- Closes the end of a busbar casing and holds four live plug blades at their pitch, so that they meet the next length's jaws.
- Blades are 25 × 4 mm at 27 mm pitch, centred in the opening. The part is threaded over their tips from outside, and they slide 1.6 mm in it as they warm. A short circuit pushes a blade sideways with about 140 N (1.83 kN/m × 78 mm).
- It sits in a steel spigot, 141.8 × 49.8 mm inside, made of a front and a back half that close on it. Each half has two slots, 8.4 × 2.4 mm, 54 mm either side of centre and 11 mm inside the casing's end.
- Room along the casing: from 20 mm inside its end to 3 mm outside.
- Casing gutters fill the two rear corners from 62.5 mm off centre. An earth strip, 12 × 1.2 mm, passes behind, 27 mm left of centre. The same part, turned round, closes the casing's other end, where the strip passes 27 mm right of its centre.
- Flame-retardant; blades may reach 90 °C.
- 24,000 a year.

The blades must stay on pitch yet slide, so each passes through a close guide: a slot 4.3 × 25.4 mm and 8 mm long. A flat 2 mm plate would give them a quarter of that length to bear on. The guides' inner ends are chamfered 0.8 mm, because the blade tips enter from there.

The rest is a cup 14 mm deep with a 2 mm floor and walls. Ribs of 1.2 mm cross it between the poles; they stiffen the floor and act as barriers.

Four lugs, 8 mm wide and 2 mm thick, stand out at the rim. They enter the spigot's slots as its two halves close, so the part needs no screws near live metal.

The rear corners are cut away for the gutters. A shallow recess, 1.7 mm deep, lets the 1.2 mm earth strip pass behind.

I chose glass-filled, flame-retardant PBT, which insulates and keeps its stiffness at 90 °C better than the unfilled grade. The cup is injection moulded with drafted walls, and the core forms cells and slots together.

CAD program (build123d, mm):

```python
"""End insulator. z = 0 is its rim, 12 mm inside the casing's end; the back is at +y."""

from math import radians, tan
from build123d import *

WIDTH, DEPTH = 146, 54
POLES, POLE_PITCH = 4, 27
SIDES = (-1, 1)
WALL = 2
DRAFT = 1
PLAY, CLEAR = 0.2, 1  # round what is guided, and round what only passes
ROOT_R = 0.5
CELL_R, FLOOR_R = 1.5, 0.8  # in the corners of the cells, and at the roots of their walls and ribs
CASING_T = 0.6
FACE_Y = DEPTH / 2
INSIDE_X, INSIDE_Y = WIDTH / 2 - CASING_T, FACE_Y - CASING_T
GUTTER_X, GUTTER_H, GUTTER_ANGLE = 66, 5, 60  # each seam stands in a gutter of the back, where the inner seaming roll runs
GUTTER_Y = FACE_Y - CASING_T / 2 - GUTTER_H
SPIGOT_T = 1.5
LUG_X, LUG_W = 54, 8  # the end insulator's lugs
BAR_T = 4
BLADE_W = 25
PE_X, PE_W, PE_T = -POLE_PITCH, 12, 1.2  # along the back wall
PE_GROOVE_W, PE_GROOVE_DEPTH = PE_W + 2 * CLEAR, PE_T + CLEAR / 2
INSULATOR_R = 3
SLOT_W = BAR_T + 0.3
END_H, END_RIB, GUIDE_H, GUIDE_LEAD = 14, 1.2, 8, 0.8  # end insulator and its blade guides


def slope(angle):
    return tan(radians(angle))


def both_sides(points):
    """The right half of an outline, followed by its left half."""
    return [*points, *[(-x, y) for x, y in reversed(points)]]


def recess(width, depth):
    """A shallow notch with sloping sides, in an edge that runs along x and looks up."""
    with BuildSketch() as notch:
        Polygon(*both_sides([(width / 2, -depth), (width / 2 + depth, 0)]), align=None)
    return notch.sketch


def corners(sketch):
    """The vertices at which two straight edges meet."""
    on_arcs = sketch.edges().filter_by(GeomType.CIRCLE).vertices()
    return [vertex for vertex in sketch.vertices() if vertex not in on_arcs]


def roots(part, floor):
    """The inside edges along which walls and ribs rise from that plane."""
    heights = [(face, floor.to_local_coords(face.center()).Z) for face in part.faces()]
    walls = {edge for face, z in heights if z > 0.01 for edge in face.edges()}
    return [edge for face, z in heights if abs(z) < 0.01 and face.normal_at().dot(floor.z_dir) > 0.99 for edge in face.edges() if edge in walls]


def gutter_room(wall=0):
    """The two corners that an insulator leaves free for the gutters, with its wall round them if one is given."""
    back = (CASING_T + PLAY) / 2 + wall
    x, y = GUTTER_X - PLAY - back * slope(GUTTER_ANGLE / 2), GUTTER_Y - back
    with BuildSketch() as room:
        Polygon((x, y), (WIDTH, y), (WIDTH, FACE_Y), (x - (FACE_Y - y) / slope(GUTTER_ANGLE), FACE_Y), align=None)
        mirror(about=Plane.YZ)
    return room.sketch


# Cup that closes the spigot and sets the blades' pitch; z runs outward from its rim
x, y, floor = INSIDE_X - SPIGOT_T - PLAY, INSIDE_Y - SPIGOT_T, Plane.XY.offset(END_H - WALL)
with BuildSketch() as outline:
    RectangleRounded(2 * x, 2 * y, INSULATOR_R + ROOT_R)
    with Locations(*[Location((0, s * y), 90 - s * 90) for s in SIDES]):  # the back one clears the PE strip
        add(recess(2 * abs(PE_X) + PE_GROOVE_W, PE_GROOVE_DEPTH), mode=Mode.SUBTRACT)
with BuildPart() as cup:
    with BuildSketch() as rim:
        add(outline.sketch)
        add(gutter_room(), mode=Mode.SUBTRACT)
        fillet(corners(rim), ROOT_R)
    extrude(amount=END_H, taper=DRAFT)
    with BuildSketch() as cells:
        add(outline.sketch)
        offset(amount=-WALL, kind=Kind.INTERSECTION)
        add(gutter_room(WALL), mode=Mode.SUBTRACT)
        with GridLocations(POLE_PITCH, 0, POLES - 1, 1):  # barriers between the poles
            Rectangle(END_RIB, DEPTH, mode=Mode.SUBTRACT)
        fillet(corners(cells), CELL_R)
    extrude(amount=END_H - WALL, taper=DRAFT, mode=Mode.SUBTRACT)
    with BuildSketch(floor):
        with GridLocations(POLE_PITCH, 0, POLES, 1):
            RectangleRounded(SLOT_W + 2 * WALL, BLADE_W + 2 * (PLAY + WALL), WALL)
    extrude(amount=WALL - GUIDE_H, taper=DRAFT)
    fillet(roots(cup, -floor), FLOOR_R)
    with BuildSketch(Plane.XY.offset(END_H)):
        with GridLocations(POLE_PITCH, 0, POLES, 1):
            RectangleRounded(SLOT_W, BLADE_W + 2 * PLAY, ROOT_R)
    extrude(amount=-GUIDE_H, taper=-DRAFT, mode=Mode.SUBTRACT)
    chamfer(cup.edges(Select.LAST).group_by(Axis.Z)[0], GUIDE_LEAD)
    with BuildSketch():
        with GridLocations(2 * LUG_X, 2 * y, 2, 2):
            RectangleRounded(LUG_W, 2 * SPIGOT_T - PLAY, ROOT_R)
    extrude(amount=WALL)
    fillet(cup.edges(Select.NEW).filter_by(lambda e: e.center().Z > PLAY), PLAY)

result = cup.part
```
